Between a robot's fixed shoulder and its turning neck there is a round opening, with bearings underneath. This cover turns with the neck and keeps dust out. It is in full view.

Datum: the underside of the neck's foot, on the pan axis.
- It is held between that foot and a shaft shoulder 30 across, which lies 3 below.
- The shaft's end is 22 across, with a flat 10 from the axis, and passes through.
- The neck above is 66 × 49.
- The fixed shoulder's surface is 11 below, with an opening of 58. Nothing may rub over 90 degrees either way.
- It carries only the weight of neck and head, about 15 N.
- 200 a year, with no mould.

Dust falls, so a skirt that hangs over the opening is enough and no seal has to rub. I make the disc 104 across, far outside the 58 mm opening, and let the skirt hang to 10 below the datum, 1 mm above the shoulder.

The top is flat over 90 mm, because the neck's corners reach 82 across, then slopes to the rim. The middle is 3 thick, as the shaft's shoulder demands, and the skirt has the same wall.

The hole copies the shaft with its flat, with 0.2 of play, so the disc turns with the neck and needs no screws. Fifteen newtons on the 30 mm shoulder is nothing for resin. Printing in resin gives a smooth face for paint, and skirt and keyed hole come in one piece.

The part in CadQuery (millimetres):

```python
"""Turntable. Its top lies on z = 0; the skirt keeps dust out of the pan bearings."""

import math

import cadquery as cq

TOP_Z = 761
TOP_T = 4
TOP = TOP_Z + TOP_T
STUB_D = 22
STUB_FLAT = 10
STUB_LOW = 55
TURNTABLE_D, TURNTABLE_H = 104, 10
YOKE_Z = TOP + STUB_LOW + 3


def turned(profile):
    """A half section in XZ from (diameter, z), to be revolved."""
    return cq.Workplane("XZ").polyline([(d / 2, z) for d, z in profile]).close()


d, web = TURNTABLE_D, YOKE_Z - TOP - STUB_LOW
table = turned(
    [(0, 0), (d - 14, 0), (d, -4), (d, -TURNTABLE_H), (d - 6, -TURNTABLE_H), (d - 6, -6), (d - 16, -web), (0, -web)]
).revolve(360, (0, 0), (0, 1))

# keyed by the shaft's flat
bore_r, flat = STUB_D / 2 + 0.2, STUB_FLAT + 0.2
half_flat = math.sqrt(bore_r**2 - flat**2)
bore = (
    cq.Workplane("XY")
    .moveTo(-half_flat, flat)
    .threePointArc((0, -bore_r), (half_flat, flat))
    .close()
    .extrude(-web)
)

result = table.cut(bore)
```
